- A band round a robot's forearm that shows the arm's state by light and seals the turning joint beside it.
- Datum: the end face of the forearm's head, positive toward the elbow.
- Seat: 84 mm across, from 0 back to a shoulder at −8.5 mm, where the forearm is 89 mm across.
- Eight countersunk screws lie sunk in the seat, 4 mm behind the datum. They must be hidden, yet reachable for service.
- The elbow's flat face stands at +2.5 mm and spans 78 to 89 mm across. It turns up to 360° either way at 180°/s.
- LEDs shine outward from the edge of an 80 mm board at the head's end.
- Splashes and dust from outside; wiped by hand.
- 800 a year.

Translucent silicone can be lamp cover, screw cover and seal in one moulding. It also stretches, so the band needs no joint and no glue.

It is moulded with an 82.3 mm bore and stretched by 2% onto the 84 mm seat. There it is 2.5 mm thick and flush with the forearm. Peeling it off uncovers the screws.

An inner ledge reaches 0.7 mm over the head's end face, which locates the band against the shoulder. From it a lip leans outward to the elbow. The lip tapers from 0.8 to 0.5 mm, so that it bends easily, and is moulded 0.4 mm too long for the gap, so that it always presses. Its tip runs 1.4 mm inside the elbow's rim, sheltered from fingers and direct splashes. The band's visible edge stays 1 mm clear of the elbow, so only the lip rubs.

The part in OpenSCAD (millimetres):

```openscad
// Light ring. Drawn as moulded. z points away from the elbow, and the end face of the
// forearm's head lies at z = 195.5. On its seat it is flush with both links, and its lip,
// which seals the turning joint, runs on the elbow's face 1.4 inside the rim.

$fn = 192;

SEAM = 1;  // the gap
RING_START = 193;
RING_END = 204;
RING_R = 44.5;
EDGE = 0.2;  // lead-in on turned edges
BAND_T = 2.5;
BAND_STRETCH = 1.7;  // the band is moulded so much under its seat
LIP_L = 2;
LIP_BEND = 0.4;  // how far the elbow's face presses the lip back
LIP_ROOT_R = [41.3, 42.1];  // the lip's radii once fitted
LIP_TIP_R = [42.6, 43.1];
COUPLING_Z = 195.5;

BAND_BORE = 2 * (RING_R - BAND_T);
LIP_TIP = RING_START - LIP_BEND;
LIP_ROOT = LIP_TIP + LIP_L;

// The radius as moulded of what lies at r on the seat: rubber keeps its volume.
function unstretched(r) =
    round(100 * sqrt(r^2 - (BAND_BORE^2 - (BAND_BORE - BAND_STRETCH)^2) / 4)) / 100;

outer_r = unstretched(RING_R);
bore_r = unstretched(BAND_BORE / 2);
root_r = unstretched(LIP_ROOT_R[0]);

module band() {
    rotate_extrude()
        polygon([
            // outside, upwards
            [unstretched(LIP_TIP_R[1]), LIP_TIP],
            [unstretched(LIP_ROOT_R[1]), LIP_ROOT],
            [unstretched(RING_R - 1), LIP_ROOT],
            [outer_r, RING_START + SEAM],
            [outer_r, RING_END - EDGE],
            [outer_r - EDGE, RING_END],
            // inside, downwards
            [bore_r + EDGE, RING_END],
            [bore_r, RING_END - EDGE],
            [bore_r, COUPLING_Z],
            [root_r + EDGE, COUPLING_Z],
            [root_r, COUPLING_Z - EDGE],
            [root_r, LIP_ROOT],
            [unstretched(LIP_TIP_R[0]), LIP_TIP]
        ]);
}

band();
```
